- Leads a servo's cable out through the case wall and keeps any pull off the solder joints.
- Datum: the outer face of the wall, at the cable's axis.
- Wall: aluminium, 1.2 thick (1.1 in its lowest 2.0), with a notch 5.6 wide and 4.8 high, centred on the axis. A screwed-on cover closes it from below, after this part is in.
- Cable: flat, three PVC cores, 4.2 × 1.4 over all.
- Inside, a circuit board begins 3.4 behind the datum. Fixed lugs stand 4.3 to each side.
- Outside, up to 8 may stand out. The case is pushed through a bracket opening, so nothing hard may project.
- Pull on the cable: 30 N, outward. It is also bent in every direction.
- Dust should stay out.
- 100,000 a year.

The part must be soft outside, yet hold 30 N. TPU moulded straight onto the lead does both: it bonds to the PVC, so the cable can't slide through, and no clip or knot is needed.

The neck is as wide as the notch but 5.4 high. The cover squeezes it by 0.6, which clamps the cable and closes the gap to dust.

Behind the wall stands a flange 2 thick and 8 wide, which fits between the lugs and ends 0.2 before the board. It overlaps the notch by 1.2 at each side and 1.4 at the top. Where the wall is 1.2 thick that is about 18 mm², so 30 N presses with 1.7 MPa. Below, it ends flush, because the cover is there.

Outside, a flange 1 thick covers the notch. A nose 5 long tapers from 6.4 × 4.4 to 5.4 × 2.8, so its stiffness falls towards the tip and the cable bends gradually. In all 6 stands out.

The part in CadQuery (millimetres):

```python
"""Strain relief. The lead runs along x; the origin lies in the sleeve's outer face."""

import cadquery as cq

case_w = 20
edge_r = 0.3
sleeve_wall = 1.2
neck_w, neck_h, neck_squeeze = 5.6, 4.8, 0.6
anchor_t, anchor_w, anchor_lip = 2, 8, 1.4  # the flange inside the sleeve
flange_t, flange_w, flange_h = 1, 7.2, 5.6
nose_l, nose_root, nose_tip, relief_r = 5, (6.4, 4.4), (5.4, 2.8), 0.5
wire_d = 1.4


def rounded_rect(w, h):
    return cq.Sketch().rect(w, h).vertices().fillet(relief_r).reset()


lead_way = cq.Workplane("YZ").slot2D(3 * wire_d, wire_d).extrude(case_w, both=True)

neck = cq.Workplane("YZ").rect(neck_w, neck_h + neck_squeeze).extrude(-sleeve_wall)
anchor = (
    cq.Workplane("YZ", origin=(-sleeve_wall, 0, anchor_lip / 2))
    .placeSketch(rounded_rect(anchor_w, neck_h + anchor_lip))
    .extrude(-anchor_t)
)
flange = (
    cq.Workplane("YZ")
    .placeSketch(rounded_rect(flange_w, flange_h))
    .extrude(flange_t)
)
nose = (
    cq.Workplane("YZ", origin=(flange_t, 0, 0))
    .placeSketch(
        rounded_rect(*nose_root),
        rounded_rect(*nose_tip).moved(cq.Location(cq.Vector(0, 0, nose_l))),
    )
    .loft(ruled=True)
    .faces(">X")
    .edges()
    .fillet(edge_r)
)

result = neck.union(anchor).union(flange).union(nose).cut(lead_way)
```
